Where the piston rod leaves a clamp's cylinder it needs guiding, sealing and wiping. One bush should do all three, and also line up the cylinder with the clamp's housing.

Datum: the joint between front cap and housing, z into the cap. The cap offers a recess 34.2 mm across to z 3.1, then a 28 mm bore to z 13.5. The housing has a 25 mm bore, 5 mm deep, on the same axis, and 19 mm beyond.

The rod is 15.84 mm and strokes 67 mm, with almost no side load. Bought rings: rod seal 22.23 mm outside, 3.2 mm wide; wiper 20.64 mm outside, 2.4 mm wide; O-ring 25 x 1.5 mm for the 28 mm bore. Air reaches 9 bar at proof, and weld dust may follow the rod. Build rate: 2,000 a year.

A steel rod sliding for years with little grease calls for a bearing metal, so the bush is phosphor bronze, turned from bar. Bore, grooves and cap seat are cut in one chucking, to keep the seals concentric with the rod.

A flange 34 mm across and 3 mm thick lies in the cap's recess and is trapped by the housing, so there are no screws. At 9 bar the air pushes the bush out with only some 380 N, which the flange passes to the housing.

The 27.95 mm body fits the cap and the 24.95 mm pilot, 4.5 mm long, fits the housing; together they centre one on the other. The bore is 15.9 mm, with 8.2 mm of plain bearing between the grooves. The rod seal sits on the air side and the wiper in the pilot, where the dirt arrives. The O-ring's groove, 25.6 mm across, is in the body.

The model, in CadQuery:

```python
"""Rod bush."""

import cadquery as cq

LEAD_IN = 0.5
CUP_GROOVE_W = 3.9
ROD_D = 15.84
GLAND_PILOT_D, GLAND_PILOT_L, GLAND_FLANGE_D, GLAND_FLANGE_T, GLAND_D, GLAND_L = 25, 4.5, 34, 3, 28, 13
GLAND_PLAY = 0.05
GLAND_BORE = 15.9
GLAND_GROOVE = (25.6, 4.5, 2)
WIPER_GROOVE = (20.64, -3.2, 2.8)
ROD_SEAL_GROOVE = (22.23, 7.8, CUP_GROOVE_W)


def turned(section):
    """The solid of a half section [(radius, z), ...] about z."""
    return cq.Workplane("XZ").polyline(section).close().revolve(360, (0, 0), (0, 1))


def ring(inner_d, outer_d, z, width):
    return cq.Workplane("XY").workplane(offset=z).circle(outer_d / 2).circle(inner_d / 2).extrude(width)


pilot, flange, body, bore = (GLAND_PILOT_D - GLAND_PLAY) / 2, GLAND_FLANGE_D / 2, (GLAND_D - GLAND_PLAY) / 2, GLAND_BORE / 2
bush = turned([(bore, -GLAND_PILOT_L), (pilot - LEAD_IN, -GLAND_PILOT_L), (pilot, LEAD_IN - GLAND_PILOT_L), (pilot, 0), (flange, 0), (flange, GLAND_FLANGE_T), (body, GLAND_FLANGE_T),
               (body, GLAND_L - LEAD_IN), (body - LEAD_IN, GLAND_L), (bore + 0.3, GLAND_L), (bore, GLAND_L - 0.3)])
bush = bush.cut(ring(GLAND_GROOVE[0], GLAND_FLANGE_D, *GLAND_GROOVE[1:]))
for d, z, width in (WIPER_GROOVE, ROD_SEAL_GROOVE):
    bush = bush.cut(ring(ROD_D, d, z, width))

result = bush
```
